- Base that carries two folding blades on a toy helicopter's rotor; two rotors per toy, so 1,000,000 a year.
- Datum: centre of the mast, x along the blades, z up; mm.
- Hub: up to 3.55 dia within the part, with 1.5 dia stubs along x to 2.9. The part rolls ±13.3° about them. The hub's foot, 3.7 dia from z -4.2 to -3.0, must pass down through the part at assembly.
- Blades: roots 7.2 dia × 1.6 thick, centred on z 0, with a 2.25 hole at x ±12. They must swing freely, at least 90° each way.
- A separate cap closes each blade and stub from above at z 0. It has a 1.55 hole over the pivot and a 1.2 × 3.5 screw at x ±5.4, head seated at z 1.0.
- Links snap on 1.8 dia balls at y ±8.
- Each blade pulls outward with 3.2 N at 3,300 rpm. Torque when blocked: 9.8 mN·m.
- Used indoors; blades strike furniture.

Blades and hub drop in from above, so the base is the lower half of a split holder, moulded in ABS. It is 30.8 mm long and tapers from 6.8 mm wide.

The central hole is 3.8 mm along x, to locate on the hub, and 4.7 mm across, so that the holder can roll 13.3° without touching it. Beside the hole the walls keep their full 3.9 mm height and tie the two ends together. Half-round seats, 1.7 mm across, take the stubs.

Each blade turns on a moulded 2.0 mm post, whose 1.4 mm tip enters the cap. Even without the cap's help the pull bends it at only 3.2 × 0.9 / 0.79 = 4 MPa. The jaw below the blade is 1.05 mm thick.

The screws need more depth than the 1.95 mm base has, so a 0.65 mm boss underneath lets them go 2.5 mm deep, point included. Ball studs stand out on both sides.

The model, in build123d:

```python
"""Holder."""

import math
from build123d import *

HOLDER_STUB_D, STUB_OUT, STUB_PLAY = 1.5, 2.9, 0.2
HOLDER_H, JAW_T, HOLDER_HALF_W, HOLDER_END_W, HOLDER_HALF_L, BLOCK_HALF_L = 3.9, 1.05, 3.4, 2.6, 15.4, 7.6
HOLDER_HOLE = (3.8, 4.7)
PIVOT_X = 12.0
POST_D = 2.0
HOLDER_SCREW_X = 5.4
STUD_R, BALL_D, NECK_D, ARM_D = 8.0, 1.8, 1.1, 1.9
PILOT_D = 0.95
LOW = (Align.CENTER, Align.CENTER, Align.MIN)


def polar(r, degrees):
    return r * math.cos(math.radians(degrees)), r * math.sin(math.radians(degrees))


def flat(points, radius=0):
    """A polygon whose corners are rounded by radius, or by {corner's number: radius}."""
    area = sum(a[0] * b[1] - a[1] * b[0] for a, b in zip(points, points[1:] + points[:1]))
    face = Face(Wire.make_polygon(points if area > 0 else points[::-1]))
    for k, r in (radius if isinstance(radius, dict) else dict.fromkeys(range(len(points)), radius)).items():
        if r:
            face = face.fillet_2d(r, [face.vertices().sort_by_distance((*points[k], 0))[0]])
    return face


def both_sides(half):
    return half + [(x, -y) for x, y in half[::-1]]


def rod(a, b, d, d_end=None):
    """A round bar or a cone from a to b."""
    way = Vector(b) - Vector(a)
    plane = Plane(Vector(a), z_dir=way)
    return Solid.make_cone(d / 2, d_end / 2, way.length, plane) if d_end else Solid.make_cylinder(d / 2, way.length, plane)


def ball(at, d):
    return Solid.make_sphere(d / 2).moved(Location(at))


def stud(azimuth, start):
    """An arm with a ball at its end."""
    at = lambda r: (*polar(r, azimuth), 0)
    return [rod(at(start), at(STUD_R - 1.7), ARM_D, NECK_D), rod(at(STUD_R - 1.7), at(STUD_R), NECK_D), ball(at(STUD_R), BALL_D)]


def holder_blank():
    """The blade holder as a whole: a pair of jaws at each end, and between them a block with the seats of the hub's stubs."""
    neck = HOLDER_HALF_L - HOLDER_END_W
    with BuildPart() as blank:
        with BuildSketch():
            add(flat(both_sides([(-neck, HOLDER_END_W), (-2, HOLDER_HALF_W), (2, HOLDER_HALF_W), (neck, HOLDER_END_W)])))
            with Locations((-neck, 0), (neck, 0)):
                Circle(HOLDER_END_W)
            RectangleRounded(*HOLDER_HOLE, 1.2, mode=Mode.SUBTRACT)
        extrude(amount=HOLDER_H / 2, both=True)
        with Locations((-BLOCK_HALF_L - 5, 0), (BLOCK_HALF_L + 5, 0)):
            Box(10, 10, HOLDER_H - 2 * JAW_T, mode=Mode.SUBTRACT)
        add(rod((-STUB_OUT - 0.15, 0, 0), (STUB_OUT + 0.15, 0, 0), HOLDER_STUB_D + STUB_PLAY), mode=Mode.SUBTRACT)
    return blank.part


with BuildPart() as holder:
    add(holder_blank())
    with Locations(*((side * (HOLDER_HOLE[0] / 2 + 10), 0) for side in (-1, 1))):
        Box(20, 10, HOLDER_H, align=LOW, mode=Mode.SUBTRACT)
    Box(HOLDER_HOLE[0] + 1, HOLDER_HOLE[1], HOLDER_H, align=LOW, mode=Mode.SUBTRACT)
    for side in (-1, 1):
        add(stud(90 * side, HOLDER_HALF_W - 0.2))
        add([rod((side * PIVOT_X, 0, JAW_T - HOLDER_H / 2), (side * PIVOT_X, 0, HOLDER_H / 2 - JAW_T), POST_D), rod((side * PIVOT_X, 0, 0), (side * PIVOT_X, 0, HOLDER_H / 2 - 0.2), POST_D - 0.6)])
        add(rod((side * HOLDER_SCREW_X, 0, -HOLDER_H / 2), (side * HOLDER_SCREW_X, 0, -HOLDER_H / 2 - 0.65), 3.0, 2.8))
        add(rod((side * HOLDER_SCREW_X, 0, 0), (side * HOLDER_SCREW_X, 0, -HOLDER_H), PILOT_D), mode=Mode.SUBTRACT)

result = holder.part
```
